This part closes the rear of a benchtop lab machine, over mains and drive parts. 120 a year. Datum: x from the machine's middle, y rearwards from its working axis, z from the bench.

- Sides flush with neighbours at x = ±126; starts behind an upright ending at y = 83 and above a base at z = 17. Internals reach y = 162; stay within y = 185.
- Top meets a cap: z = 522 at y = 97, falling on a 72 mm radius to 484 at y = 160, then level; forward of y = 89 it falls 6.5°.
- M3 threads in both sides: y = 88.5, z = 27, 268.5, 510.
- Rear wall: 60 mm fan at x 0, z 85 (M4, 50 square); C14 inlet at x 96, z 75 (27.5 x 47.5 opening, M3 40 apart across); M4 earth screw at x 100, z 32. Air leaves higher up.
- Stop button, 16 mm thread, right side: y 112, z 478.
- Wiped with ethanol; must be earthed.

An earthed shell around mains parts, with openings on three faces, suits one steel sheet: laser-cut flat, bent twice, powder coated. At 120 a year it needs no tool of its own. Powder insulates, so a 12 mm circle round the earth screw's hole is masked on the inside, and the earth terminal seats on bare steel.

The sheet is 1.21 mm thick with 2.5 mm inside bend radii. Its back stands at y = 164, so the inside clears the internals by 0.8 mm. Edges keep 0.3 mm from upright, base and cap; along the top of the rear wall the gap to the cap is 0.6 mm. The rear wall ends level, because the cap's hem is level there; only the two sides carry the curve, which the laser cuts before bending.

Eight slots form a round grille over the fan, with about 1,245 mm² open. Eighteen slots of 36 x 3.5 mm higher up give 2,220 mm², so the outlet doesn't throttle the fan. At 3.5 mm wide, neither set admits a finger. The button's hole is 16.2 mm.

CAD program (build123d, mm):

```python
"""Rear cover."""

import functools
import math
from build123d import *

RIGHT = (1, 0, 0)


def tan(degrees):
    return math.tan(math.radians(degrees))


def cos(degrees):
    return math.cos(math.radians(degrees))


def sin(degrees):
    return math.sin(math.radians(degrees))


def grid(xs, ys):
    return [(x, y) for x in xs for y in ys]


def both(size, about=0):
    return about - size, about + size


def row(count, pitch, about=0):
    return [about + (k - (count - 1) / 2) * pitch for k in range(count)]


CLEAR = {3: 3.4, 4: 4.5, 5: 5.5, 6: 6.6}
BASE_Z, BASE_T = 2, 15
BASE_TOP = BASE_Z + BASE_T
BODY_W = 252
UPRIGHT_Y = 75
UPRIGHT_T = 8
UPRIGHT_BACK = UPRIGHT_Y + UPRIGHT_T
COVER_REAR, COVER_T, COVER_BEND, COVER_GAP = 164, 1.21, 2.5, 0.3
COVER_SCREW_Y, COVER_SCREWS_Z = 88.5, (27, 268.5, 510)
FAN_AT = (0, 85)
FAN_P = 50
INLET_AT, INLET_CUT, INLET_P = (96, 75), (27.5, 47.5), 40  # IEC 60320 C14 with switch and fuse
COVER_STUD = (100, 32)
STOP_AT, STOP_HOLE = (112, 478), 16.2  # y, z of the stop button on the right side
VENTS, VENT = grid((-96, 96), row(9, 8, 420)), (36, 3.5)
GRILLE = [(z, 2 * math.sqrt(28**2 - (abs(z) + 1) ** 2)) for z in row(8, 6.5)]  # height and length of the fan's slots
CAP_FALL = 6.5
CAP_CREST_Y = 97
CAP_HEM = 522
CAP_HEM_R = 72


def facing(point, way):
    """A place at the point whose z runs along way."""
    return Plane(origin=point, z_dir=way).location


def at_x(spots, x):
    return [(x, y, z) for y, z in spots]


def square(side, x=0, y=0):
    return grid(both(side / 2, x), both(side / 2, y))


@functools.cache
def turned(*profile):
    """A solid of revolution about z from (radius, z) corners."""
    with BuildPart() as body:
        with BuildSketch(Plane.XZ):
            Polygon(*profile, align=None)
        revolve(axis=Axis.Z)
    return body.part


def holes(points, face, *steps, lead=0):
    """Stepped holes, each step a (diameter, depth), into a face that looks along face; lead chamfers the mouth."""
    profile, last = [(0, 0)] + [(steps[0][0] / 2 + lead, 0)] * (lead > 0), lead
    for d, depth in steps:
        profile += [(d / 2, -last), (d / 2, -depth)]
        last = depth
    with Locations(*[facing(p, face) for p in points]):
        add(turned(*profile, (0, -last)), mode=Mode.SUBTRACT)


def top_at(z):
    return Plane.XY.offset(z)


def front_at(y):
    """A plane that looks to the front; its coordinates are x and z."""
    return Plane.XZ.offset(-y)


def crest(y, top, radius):
    """Height of a line that falls to the front and rolls down to the rear on the radius."""
    if y < CAP_CREST_Y - radius * sin(CAP_FALL):
        return top - radius + radius / cos(CAP_FALL) + (y - CAP_CREST_Y) * tan(CAP_FALL)
    return top - radius + math.sqrt(radius**2 - (y - CAP_CREST_Y) ** 2)


def under_crest(top, radius, end):
    """All that lies under such a line, across the machine; the line runs level behind y = end."""
    start, far = CAP_CREST_Y - radius * sin(CAP_FALL), 200
    on = [(y, crest(y, top, radius)) for y in (-far, start, (start + end) / 2, end)]
    with BuildPart() as below:
        with BuildSketch(Plane.YZ):
            with BuildLine():
                ThreePointArc(*on[1:])
                Polyline(on[3], (far, on[3][1]), (far, 0), (-far, 0), on[0], on[1])
            make_face()
        extrude(amount=far, both=True)
    return below.part


HEM_END = COVER_REAR - COVER_T - COVER_BEND  # where the rear cover's corner starts

with BuildPart() as cover:
    with BuildSketch(top_at(BASE_TOP + COVER_GAP)):
        for inset, mode in ((0, Mode.ADD), (COVER_T, Mode.SUBTRACT)):
            with Locations((0, COVER_REAR - inset)):
                RectangleRounded(BODY_W - 2 * inset, BODY_W, COVER_BEND + COVER_T - inset, align=(Align.CENTER, Align.MAX), mode=mode)
    extrude(amount=CAP_HEM)
    split(bisect_by=front_at(UPRIGHT_BACK + COVER_GAP), keep=Keep.BOTTOM)
    add(under_crest(CAP_HEM - COVER_GAP, CAP_HEM_R - COVER_GAP, HEM_END), mode=Mode.INTERSECT)
    for side in (-1, 1):
        holes(at_x(grid([COVER_SCREW_Y], COVER_SCREWS_Z), side * BODY_W / 2), (side, 0, 0), (CLEAR[3], COVER_T))
    holes(at_x([STOP_AT], BODY_W / 2), RIGHT, (STOP_HOLE, COVER_T))
    with BuildSketch(front_at(COVER_REAR)):  # vents, fan grille and inlet
        with Locations(*VENTS):
            SlotOverall(*VENT)
        for z, length in GRILLE:
            with Locations((FAN_AT[0], FAN_AT[1] + z)):
                SlotOverall(length, VENT[1])
        with Locations(INLET_AT):
            RectangleRounded(*INLET_CUT, 1)
        with Locations(*square(FAN_P, *FAN_AT), COVER_STUD):
            Circle(CLEAR[4] / 2)
        with Locations(*grid(both(INLET_P / 2, INLET_AT[0]), [INLET_AT[1]])):
            Circle(CLEAR[3] / 2)
    extrude(amount=COVER_T, mode=Mode.SUBTRACT)

result = cover.part
```
